- Covers the place where two leads enter a servo motor, holds their sleeves, and is the mould for the resin that anchors the wires.
- Datum: the housing's top flat (z = 0, x = 0 at its middle); y runs rearward from the flat's front edge. The flat is 29.4 mm wide and 37 long.
- Wire slot in the flat: 14 × 10 mm, middle at y 24.5.
- Leads: 5.6 mm across, at x ±4.4, z 3.9, leaving toward the front.
- Threads: M2 at x ±11.8, y 24.6; pan heads 4 mm across.
- Rubber seal underneath: 1 mm sheet, to be squeezed 0.2 mm. It is cut away round the screws, 4.6 mm wide and open to the sides. At y 11.6 to 13.1 it rises as a saddle to z 4.4, 17.6 mm wide at its foot with sides sloping 10°.
- Up to 12 mm high; 130 °C; grease mist.
- 6,000 a year.

A small closed shape with recesses, at 6,000 a year, is moulded. PBT-GF30 is stiff enough to press on the seal between two screws. The cap parts at its foot, and its walls lean 1.5° to leave the tool.

It is 28.6 × 22.5 mm and 8 mm high, with walls of 1.6 mm and a roof of 1.2 mm. The front wall has a notch that drops over the saddle. The notch is 0.1 mm narrower on each side and 0.5 mm lower, so the sloping sides wedge the rubber tight. Half-round seats of 5 mm grip the 5.6 mm sleeves. As the notch is open below, the core needs no slide.

Feet round the screws reach 0.8 mm below the rim and stand on the metal. They limit the seal's squeeze to 0.2 mm however hard the screws are turned. The screw heads sit at 2.4 mm in recesses open to the sides. That leaves 1.6 mm under them from rim to seat, as thick as the walls. Seats at 4.3 mm would leave solid blocks 3.5 mm thick, over twice the walls, which would sink or hold voids. The low seats need M2 × 6 screws, which reach 3.6 mm into the metal. The assembly's designer is asked for these in place of M2 × 8, which would reach 5.6 mm and bottom in the threads.

CAD program (CadQuery, mm):

```python
"""Outlet cap. Its front is at y = 0, which lies 11.5 mm behind the flat's front edge; x and z are as in the brief."""

import math
import cadquery as cq

CAP_W = 28.6
CAP_L = 22.5
CAP_H = 8
CAP_WALL = 1.6
CAP_ROOF = 1.2
CAP_SCREW = (11.8, 13.1)  # to each side, behind the cap's front
CAP_RECESS_R = 3.5
CAP_HEAD_H = 2.4  # the screws' seats, one wall's thickness above the rim
CAP_STOP_R = 2.1  # feet round the screws, which set the seal's squeeze
OUTLET_SEAL_T = 1
OUTLET_SQUEEZE = 0.2
SADDLE = (17.6, 1.5, 10)  # wide, long, degrees of its sides
SADDLE_SQUEEZE = (0.1, 0.5)  # the cap's notch is that much narrower a side, and lower
LEAD_SEAT = 5  # cap and saddle squeeze the sleeves onto their wires
LEAD_X = 4.4
LEAD_H = 3.9

DRAFT = 1.5  # degrees
CAP_HOLES = [(side * CAP_SCREW[0], CAP_SCREW[1]) for side in (1, -1)]
CAP_FOOT = OUTLET_SEAL_T - OUTLET_SQUEEZE


def cap_outline(inset):
    x, front, rear = CAP_W / 2 - inset, inset, CAP_L - inset
    return (
        cq.Sketch()
        .polygon([(-x, front), (x, front), (x, rear), (-x, rear), (-x, front)])
        .vertices("<Y")
        .fillet(1.5 - inset / 2)
        .reset()
        .vertices(">Y")
        .fillet(4.5 - 1.5 * inset)
        .reset()
    )


def lead_seats(d):
    """Both leads, where they pass the cap's front wall."""
    return (
        cq.Workplane("XZ", origin=(0, -1, 0))
        .pushPoints([(LEAD_X, LEAD_H), (-LEAD_X, LEAD_H)])
        .circle(d / 2)
        .extrude(-CAP_WALL - 1.5)
    )


def saddle_section(narrower, top):
    """Its sides slope, so that the cap wedges down on them."""
    lean = math.tan(math.radians(SADDLE[2]))
    low, high = (SADDLE[0] / 2 - narrower - lean * (z - OUTLET_SEAL_T) for z in (CAP_FOOT, top))
    return (
        cq.Sketch()
        .polygon([(-low, CAP_FOOT), (low, CAP_FOOT), (high, top), (-high, top), (-low, CAP_FOOT)])
        .vertices(">Y")
        .fillet(0.4)
        .reset()
    )


def screw_bays(width, z):
    """Round the cap's screws, open to the sides; they widen upwards from their width at z."""
    top_width = width + 2 * CAP_H * math.tan(math.radians(DRAFT))
    return (
        cq.Workplane("XY", origin=(CAP_SCREW[0] + 2, CAP_SCREW[1], z))
        .slot2D(4 + width, width)
        .workplane(offset=CAP_H)
        .slot2D(4 + top_width, top_width)
        .loft(ruled=True)
        .mirror("YZ", (0, 0, 0), union=True)
    )


def cap_skin():
    skin = (
        cq.Workplane("XY", origin=(0, 0, CAP_FOOT))
        .placeSketch(cap_outline(0))
        .extrude(CAP_H - CAP_FOOT, taper=DRAFT)
        .cut(screw_bays(2 * CAP_RECESS_R - 0.2, CAP_HEAD_H))
    )
    # lips where the recesses open to the sides
    skin = (
        skin.edges()
        .filter(
            lambda e: abs(abs(e.Center().x) - CAP_W / 2) < 0.5
            and abs(e.Center().y - CAP_SCREW[1]) < CAP_RECESS_R + 0.5
            and CAP_HEAD_H + 1 < e.Center().z < CAP_H - 1
        )
        .fillet(1.2)
    )
    skin = skin.faces(">Z").edges().fillet(1)
    stops = (
        cq.Workplane("XY")
        .pushPoints([(math.copysign(abs(x) + 2, x), y) for x, y in CAP_HOLES])
        .slot2D(4 + 2 * CAP_STOP_R, 2 * CAP_STOP_R)
        .extrude(CAP_FOOT)
        .intersect(cq.Workplane("XY").placeSketch(cap_outline(0)).extrude(CAP_FOOT))
    )
    return skin.union(stops)


def cap_room():
    """What the core takes out of the cap."""
    bay_width = 2 * (CAP_RECESS_R + 1.4) - 2 * CAP_H * math.tan(math.radians(DRAFT))
    saddle = (
        cq.Workplane("XZ")
        .placeSketch(saddle_section(SADDLE_SQUEEZE[0], LEAD_H))
        .extrude(CAP_WALL + 0.5, both=True)
    )
    hole = cq.Solid.makeCone(1.25, 1.15, CAP_HEAD_H)
    holes = cq.Workplane("XY").pushPoints(CAP_HOLES).eachpoint(lambda loc: hole.moved(loc), True)
    return (
        cq.Workplane("XY", origin=(0, 0, CAP_FOOT))
        .placeSketch(cap_outline(CAP_WALL))
        .extrude(CAP_H - CAP_ROOF - CAP_FOOT, taper=DRAFT)
        .cut(screw_bays(bay_width, 0))  # walls round the screws' recesses
        .union(saddle)
        .union(lead_seats(LEAD_SEAT))
        .union(holes)
    )


result = cap_skin().cut(cap_room())
```
